Behind the battery of a tracked carrier, the front of the frame needs closing against spray and stones, with a way through for the battery's cable. The datum is the top face of two lengthwise bearers, on the carrier's centre line. Two upright 25 mm square steel posts, with middles 325 mm apart, offer flush front faces that run from below the datum to 169 mm above it. The bearers, 25 mm square, pass through the same plane 80 mm to either side, so the part must clear them. They stand on a cross tube whose front face is flush with the posts' and whose top is 25 mm below the datum. Over that tube a 6 mm sonar lead passes on each side, 139 mm from the centre line and 10 mm below the datum. The 10.5 mm cable passes on the centre line, 112.7 mm up, in a grommet made for a 20 mm hole. Hands reach in here at service, and 100 are made a year.

Nothing loads this piece but stones and the odd knock, so 1.5 mm S235 is enough, and it welds to the steel posts without a joint between metals. It is a flat laser-cut blank, 325 x 188 mm, with 8 mm corners. Its side edges end on the middle of each post, so half the post's face stays free for the weld.

The lower edge stands 3 mm above the cross tube and the upper edge 3 mm below the posts' tops. A plain rectangle that ends 4 mm above the bearers would leave slots 29 mm high between and beside them, down to the cross tube, and stones and spray would pass through. So the plate reaches 26 mm further down, with a notch 29 mm wide and 24 mm high round each bearer. Gaps of 2 mm round the bearers and 3 mm over the tube remain; they stop stones, though a little spray can still get through. A 12 mm hole on the line of each sonar lead takes a grommet of 6 mm bore; the lead is threaded through before its plug is fitted. The 20 mm hole on the centre line takes the battery cable's grommet. The outline's edges are broken by 0.3 mm for the hands that reach past them, and the plate is powder coated with the frame.

The part in CadQuery (millimetres):

```python
"""Front plate. x runs across the carrier and y up from the ground; the datum, the bearers' top, is at y = 166 (CRADLE_Z). z = 0 lies on the posts' front faces."""

import cadquery as cq

EDGE_BREAK = 0.3  # on the cut edges of pieces that are too large for the tumbler
BELT_T = 10
TREAD_H = 14
WHEEL_R = 72
AXLE_Z = TREAD_H + BELT_T + WHEEL_R
CROSS = 40
RAIL = 25
RAIL_IN = 150
RAIL_Y = RAIL_IN + RAIL / 2
LOWER_Z = AXLE_Z + (CROSS + RAIL) / 2
LOWER_TOP = LOWER_Z + RAIL / 2
FRONT_PLATE_T, FRONT_PLATE_ZS, CABLE_HOLE = 1.5, (144, 332), 20  # its lower edge is 3 above the cross tube
SIDES = (-1, 1)  # right, left
BEARER_Y, BEARER_NOTCH = 80, (29, 24)  # 2 clear of the bearer at its sides and top
SONAR_LEAD, LEAD_HOLE = (139, 156), 12
CRADLE_T = 3
CRADLE_Z = LOWER_TOP + RAIL
CASE_H = 260
PAD_FITTED = 1.7
CASE_Z = CRADLE_Z + CRADLE_T + PAD_FITTED - 2 + CASE_H / 2
SOCKET_Z = -20


def front_plate_blank():
    plate = (
        cq.Workplane("XY")
        .center(0, sum(FRONT_PLATE_ZS) / 2)
        .rect(2 * RAIL_Y, FRONT_PLATE_ZS[1] - FRONT_PLATE_ZS[0])
        .extrude(FRONT_PLATE_T)
        .edges("|Z")
        .fillet(8)
    )
    plate = (
        plate.faces(">Z")
        .workplane(origin=(0, 0, 0))
        .pushPoints([(0, CASE_Z + SOCKET_Z)])  # for the battery's cable
        .hole(CABLE_HOLE)
    )
    notches = (  # half of each below the edge
        cq.Workplane("XY")
        .pushPoints([(e * BEARER_Y, FRONT_PLATE_ZS[0]) for e in SIDES])
        .rect(BEARER_NOTCH[0], 2 * BEARER_NOTCH[1])
        .extrude(FRONT_PLATE_T)
        .edges("|Z")
        .fillet(2)
    )
    return (
        plate.cut(notches)
        .faces(">Z")
        .workplane(origin=(0, 0, 0))
        .pushPoints([(e * SONAR_LEAD[0], SONAR_LEAD[1]) for e in SIDES])  # for the sonar leads' grommets
        .hole(LEAD_HOLE)
    )


sheet = front_plate_blank()

result = sheet.faces("|Z").edges().filter(lambda edge: not edge.IsClosed()).chamfer(EDGE_BREAK)
```
